Sprung copper fingers grip a flat stab above and below, and they are carried on the end of two stacked bars whose outer faces are 24 mm apart. One plate on each side of the fingers must hold the ends of their four Ø6 cross pins and keep the whole cluster level on the bars, while leaving it a little float. From the bars' end, at mid-height, two pins lie 14 mm back over the bars, 27.5 mm above and below; the other two lie 31 mm beyond the end, 18 mm above and below. With no stab in place, the fingers squeeze the outer two pins together with about 300 N on each plate. The plate is slid on sideways, indoors, and 7200 are needed a year.

The plate has to reach round the bars and still go on from the side, so it is a C. Its slot is 24.4 mm high over 24 mm of bar. That 0.2 mm on each face lets the cluster float and keeps it from tipping. The slot ends 0.3 mm beyond the bars' end.

Outside it measures 57 x 67 mm, with 5 mm corners. The squeeze of the outer pins runs through the solid part beyond the slot, 12 mm off its middle: 300 / 92 + 300 × 12 / 561 = 10 MPa, so 2.5 mm of S235 is plenty.

It is a flat outline with four holes, which suits laser cutting. The holes are then reamed to 6 mm, since they set the fingers' positions. Tumbling takes off the burrs, and zinc protects the plate.

The model, in build123d:

```python
"""Cage plate."""

import math
from functools import cache
from build123d import *

SIDES = (-1, 1)
BAR_T = 6
BAR_GAP = 12
BAR_OUT = BAR_GAP / 2 + BAR_T
FINGER_PIN = (-14, 27.5)
FINGER_STOP = (31, 18)
CAGE_T = 2.5
CAGE_H = 67
CAGE_Y = (-20, 37)


def outline(corners):
    """A face through corners (u, v) or (u, v, radius)."""
    edges, ends = [], []
    for before, here, after in zip([corners[-1], *corners], corners, [*corners[1:], corners[0]]):
        p = Vector(*here[:2])
        if len(here) < 3:
            ends.append((p, p))
            continue
        a, b = (Vector(*before[:2]) - p).normalized(), (Vector(*after[:2]) - p).normalized()
        half = math.acos(a.dot(b)) / 2
        ends.append((p + a * (here[2] / math.tan(half)), p + b * (here[2] / math.tan(half))))
        edges.append(Edge.make_three_point_arc(ends[-1][0], p + (a + b).normalized() * (here[2] / math.sin(half) - here[2]), ends[-1][1]))
    edges += [Edge.make_line(a[1], b[0]) for a, b in zip(ends, [*ends[1:], ends[0]]) if (a[1] - b[0]).length > 1e-6]
    face = Face(Wire(edges))
    return face if face.normal_at().Z > 0 else -face


def holes(points, d):
    with Locations(*points):
        Circle(d / 2, mode=Mode.SUBTRACT)


@cache
def make_cage_plate():
    """Straddles the bars, and keeps the cluster level."""
    (front, back), top, jaw = CAGE_Y, CAGE_H / 2, BAR_OUT + 0.2
    half = [(0.3, jaw, 0.5), (front, jaw, 1), (front, top, 5), (back, top, 5)]
    with BuildPart() as plate:
        with BuildSketch():
            add(outline(half + [(u, -v, r) for u, v, r in half[::-1]]))
            holes([(u, s * v) for u, v in (FINGER_PIN, FINGER_STOP) for s in SIDES], 6)
        extrude(amount=CAGE_T)
    return plate.part


result = make_cage_plate()
```
